At the nose of a pipe crawler a camera tilts between two cheeks, and the part that forms them rolls on a spindle. Measured forward from the spindle's face: the spindle has a 16 mm spigot 6 long and four M2.5 screws on a 29.4 circle, and the tilt axis lies 71.5 ahead. The camera is 40 wide, 27 in radius behind its axis, and tilts 95° both ways; its front corners sweep 42. Each side needs a 10 x 19 x 5 bearing and a 10 x 17 x 3 shaft seal towards the camera. A 16 mm gearmotor, 44 long, lies across at 23.1, with its gears on the left and a 4 mm idler pin at 41.9. A 20 x 36 circuit board sits on the right at 45. Driven into a blockage, the crawler pushes with about 210 N through the tilt axis. Water stands outside, up to 3 m. 300 a year.

Two bearings in line, a sealed motor room and little weight ahead of the wheels lead to one milled block of 6061-T6, 102 long, 66 wide and 55 high. Both cheeks are bored while the block is solid, and the gap is cut last, so the thin cheeks don't spring under the cutter.

The gap is 41 wide, half a millimetre clear on each side of the camera, and starts 37 from the spindle. That leaves 34.5 behind the tilt axis, enough for the camera's 27 mm back and for its front corner at full tilt.

Each cheek is 12.5 thick. From outside come a 2 mm recess, the bearing, the seal, and a 1.7 mm lip. The motor enters the solid root from the right and screws to a 7 mm wall on the left, behind which the gears run. A cord groove and six M2.5 threads on each cheek take a cover. The rear corners are bevelled.

CAD program (CadQuery, mm):

```python
"""Fork. X runs forward along the roll axis, with the spindle's face at x = 63; Y points left and Z up."""

import math
import cadquery as cq

RIGHT, LEFT = -1, 1
SIDES = (RIGHT, LEFT)
X, Y, Z = cq.Vector(1, 0, 0), cq.Vector(0, 1, 0), cq.Vector(0, 0, 1)
PITCH = {2: 0.4, 2.5: 0.45, 3: 0.5, 4: 0.7, 5: 0.8, 6: 1.0}
CORE = {2: 1.6, 2.5: 2.05, 3: 2.5, 4: 3.3, 5: 4.2, 6: 5.0}
CLEAR = {2: 2.4, 2.5: 2.9, 3: 3.4, 4: 4.5, 6: 6.6}
LEAD_IN = 0.5
SEAL_LEAD = (0.3, 0.8)  # 20 degrees at the mouth of every lip seal's seat, ISO 6194
GRIP, REAM_ROOM = 0.02, 0.8  # bearing seats and pin holes are so much under size; blind ones are drilled so much deeper
GROOVE_W = 2.0
GROOVE_H = 1.15
HEAD_M = 0.8
PINION_Z = 17
TILT_IDLER_Z = 30
TILT_Z = 44
MINI_BOSS = (6, 1.5)
MINI_HOLES = 6
SPINDLE_PCD = 29.4
SPINDLE_SPIGOT = (16, 6)
FORK_X, FORK_Z, FORK_Y, FORK_CORNER, FORK_BEVEL_X = (63, 165), 27.5, 33, 7, 71
GAP_X, GAP_Y, GAP_R, TILT_X = 100, 20.5, 6.5, 134.5
CHEEK_T = 6
CHEEK_SCREWS = [(x, sz * 24.5) for x in (73, 115, 157) for sz in SIDES]
CHEEK_ROOM = (76, 154.5, 19.2)
CHEEK_FLOOR_Y = 31
CHEEK_SEAL = (69.3, 158, 21.3)
ROOT_ROOM, ROOT_FLOOR_Y, BOARD_RELIEF = (71.5, 97, 16), 24, (122, 12.5, 1)
TILT_IDLER_X = TILT_X - HEAD_M * (TILT_Z + TILT_IDLER_Z) / 2
TILT_MOTOR_X = TILT_IDLER_X - HEAD_M * (TILT_IDLER_Z + PINION_Z) / 2
TILT_BEARING = (10, 19, 5)
TILT_SEAL = (10, 17, 3)
TILT_PIN = (4, 12)
FORK_BOARD_X = 108
FORK_BOARD_HOLES = [(0, -15.5), (0, 15.5)]


def polar(radius, count, start=0):
    return [(radius * math.cos(a), radius * math.sin(a)) for a in (math.radians(start + 360 * k / count) for k in range(count))]


def spun(profile):
    """A solid of revolution about Z through (radius, z) points."""
    return cq.Workplane("XZ").polyline(profile).close().revolve(360, (0, 0, 0), (0, 1, 0)).val()


def sink(body, points, way, profile):
    tool = spun([(0, 0), *profile, *([(0, profile[-1][1])] if profile[-1][0] else [])])
    places = [cq.Plane(origin=p, normal=way).location for p in points]
    return body.cut(cq.Compound.makeCompound([tool.moved(place) for place in places]))


def bore(body, points, way, *steps, lead=0):
    """Flat-bottomed holes of (diameter, depth) steps, with a lead-in at the mouth."""
    profile, top = [(steps[0][0] / 2 + lead, 0)] if lead else [], lead
    for d, depth in steps:
        profile, top = profile + [(d / 2, top), (d / 2, depth)], depth
    return sink(body, points, way, profile)


def tapped(body, points, way, d, grip):
    """Blind tapped holes for screws that enter by grip: thread, run-out and drill point."""
    thread = round(grip + 1.6 * PITCH[d], 1)
    hole = round(thread + 1.7 * PITCH[d], 1)
    return sink(body, points, way, [(d / 2, 0), (d / 2, thread), (CORE[d] / 2, thread), (CORE[d] / 2, hole), (0, hole + 0.3 * CORE[d])])


def pin_holes(body, points, way, d, depth):
    return bore(body, points, way, (d - GRIP, depth), (d - 0.2, depth + REAM_ROOM))


def seal_seat(body, points, way, d, depth):
    return sink(body, points, way, [(d / 2 + SEAL_LEAD[0], 0), (d / 2, SEAL_LEAD[1]), (d / 2, depth)])


def panel(x0, x1, half, radius):
    return cq.Sketch().push([((x0 + x1) / 2, 0)]).rect(x1 - x0, 2 * half).reset().vertices().fillet(radius)


def slab(outline, y0, y1):
    """The outline, drawn in X and Z, from y0 to y1."""
    return cq.Workplane("XZ", origin=(0, y0, 0)).placeSketch(outline).extrude(y0 - y1)


def seal_groove(body, x0, x1, half, radius, y0, y1):
    """An O-ring groove along the rim of a panel."""
    g = GROOVE_W / 2
    outer = slab(panel(x0 - g, x1 + g, half + g, radius + g), y0, y1)
    inner = slab(panel(x0 + g, x1 - g, half - g, radius - g), y0, y1)
    return body.cut(outer.cut(inner))


def mini_motor_seat(body, centre, inward, across, depth):
    """Pilot bore and two sunk screw holes for a 16 mm gearmotor, whose face lies depth behind centre."""
    body = bore(body, [centre], inward, (MINI_BOSS[0] + 0.1, depth))
    screws = [cq.Vector(centre) + across * (side * MINI_HOLES) for side in SIDES]
    return bore(body, screws, inward, (4.2, depth - 3.2), (CLEAR[2], depth))


def rear_bevel(y):
    """The wedge that bevels the rear corner of fork and cheek cover, whose outer face lies at y."""
    run = FORK_BEVEL_X - FORK_X[0] + 1
    points = [(FORK_BEVEL_X, y), (FORK_BEVEL_X - run, y), (FORK_BEVEL_X - run, y - math.copysign(run, y))]
    return cq.Workplane("XY", origin=(0, 0, -FORK_Z)).polyline(points).close().extrude(2 * FORK_Z)


TILT_BEARING_Y = CHEEK_FLOOR_Y - TILT_BEARING[2]

fork = slab(panel(*FORK_X, FORK_Z, FORK_CORNER), FORK_Y, -FORK_Y)
gap = panel(GAP_X, 2 * FORK_X[1], GAP_Y, GAP_R)
fork = fork.cut(cq.Workplane("XY", origin=(0, 0, -FORK_Z)).placeSketch(gap).extrude(2 * FORK_Z))
for side in SIDES:  # rooms and seats under the cheek covers
    cheek_y, inward = side * FORK_Y, Y * -side
    fork = fork.cut(rear_bevel(side * (FORK_Y + CHEEK_T)))
    fork = fork.cut(slab(panel(*CHEEK_ROOM, 12), cheek_y, side * CHEEK_FLOOR_Y))
    fork = seal_groove(fork, *CHEEK_SEAL, 12, cheek_y, side * (FORK_Y - GROOVE_H))
    fork = tapped(fork, [(x, cheek_y, z) for x, z in CHEEK_SCREWS], inward, 2.5, 4.6)
    fork = bore(fork, [(TILT_X, side * CHEEK_FLOOR_Y, 0)], inward, (TILT_BEARING[1] - GRIP, TILT_BEARING[2]), (TILT_SEAL[0] + 1, CHEEK_FLOOR_Y - GAP_Y), lead=LEAD_IN)
    fork = seal_seat(fork, [(TILT_X, side * TILT_BEARING_Y, 0)], inward, TILT_SEAL[1], SEAL_LEAD[1] + TILT_SEAL[2])
# The motor goes in from the right, where the wires run; the gears lie on the left
fork = fork.cut(slab(panel(*ROOT_ROOM, GAP_R), -FORK_Y, ROOT_FLOOR_Y))
fork = fork.cut(slab(panel(TILT_MOTOR_X, *BOARD_RELIEF[:2], 5), -FORK_Y, BOARD_RELIEF[2] - CHEEK_FLOOR_Y))
fork = tapped(fork, [(FORK_BOARD_X + x, -CHEEK_FLOOR_Y, z) for x, z in FORK_BOARD_HOLES], Y, 2, 4.4)
fork = mini_motor_seat(fork, (TILT_MOTOR_X, CHEEK_FLOOR_Y, 0), Y * -1, Z, CHEEK_FLOOR_Y - ROOT_FLOOR_Y)
fork = pin_holes(fork, [(TILT_IDLER_X, CHEEK_FLOOR_Y, 0)], Y * -1, TILT_PIN[0], 7)
fork = bore(fork, [(FORK_X[0], 0, 0)], X, (SPINDLE_SPIGOT[0], ROOT_ROOM[0] - FORK_X[0] + 1), lead=LEAD_IN)
fork = tapped(fork, [(FORK_X[0], u, v) for u, v in polar(SPINDLE_PCD / 2, 4, 45)], X, 2.5, 3.7)

result = fork
```
